The robot beetle in our toy kit gets an eye on each side of its head, and it should look like a small gear wheel. The head's side is flat for at least 16 mm across, with a round stub in the middle: 6.26 mm in diameter, 2.8 mm long, with three small ribs and a tight band at its root for a 6.3 mm hole. The eye pushes on and pulls off by hand, and it carries no load. Nothing meshes with it. A year's production needs 200,000.

Since the eye carries nothing, looks and a clean push fit decide it. I mould it in ABS, coloured right through, so it needs no paint.

A flange 14.6 mm across and 1 mm thick lies against the head and frames the teeth. On it stand twelve coarse teeth, 13.7 mm over the tips and 9.6 mm at the roots, with rounded flanks. They're for show, so they need no gear profile.

The hole is 6.3 mm, as the stub's ribs expect, with a 0.3 mm lead-in at the back. It goes right through the 4.9 mm thickness. The stub fills only 2.8 mm of that, and the 2.1 mm left open in front reads as a pupil. An open hole also keeps the middle from being a thick lump: the wall between hole and tooth roots is about 1.5 mm. The teeth taper by 0.6° so the part leaves the mould easily.

The part in build123d (millimetres):

```python
"""Eye."""

import math
from build123d import *

BORE_DRAFT = 0.6
LEAD_IN = 0.3
EYE_TEETH = 12
EYE_D = 13.7
EYE_ROOT_D = 9.6
EYE_FLANGE_D = 14.6
EYE_FLANGE_T = 1
EYE_T = 4.9
EYE_BORE = 6.3


def polar(length, angle):
    return Vector(length * math.cos(math.radians(angle)), length * math.sin(math.radians(angle)))


LOW = (Align.CENTER, Align.CENTER, Align.MIN)


def level(z):
    return Plane.XY.offset(z)


def bore(at, d, low, high, lead_low=LEAD_IN, lead_high=LEAD_IN):
    """A straight hole along Z with a lead-in at each open end."""
    r = d / 2
    corners = [(0, low), (r + lead_low, low), (r, low + lead_low), (r, high - lead_high), (r + lead_high, high), (0, high)]
    section = Face(Wire.make_polygon([(x, 0, z) for x, z in dict.fromkeys(corners)]))
    return Solid.revolve(section, 360, Axis.Z).moved(Location(tuple(at)[:2]))


root, tip, step = EYE_ROOT_D / 2, EYE_D / 2, 360 / EYE_TEETH
with BuildPart() as part:
    Cylinder(EYE_FLANGE_D / 2, EYE_FLANGE_T, align=LOW)
    with BuildSketch(level(EYE_FLANGE_T)):
        with BuildLine():
            for k in range(EYE_TEETH):
                mid = k * step
                for hand in (-1, 1):
                    ThreePointArc(polar(root, mid + hand * 10), polar((root + tip) / 2, mid + hand * 7.7), polar(tip, mid + hand * 2.2))
                Line(polar(tip, mid - 2.2), polar(tip, mid + 2.2))
                ThreePointArc(polar(root, mid + 10), polar(root - 0.2, mid + step / 2), polar(root, mid + step - 10))
        make_face()
    extrude(amount=EYE_T - EYE_FLANGE_T, taper=BORE_DRAFT)
    add(bore((0, 0), EYE_BORE, 0, EYE_T, lead_high=0), mode=Mode.SUBTRACT)

result = part.part
```
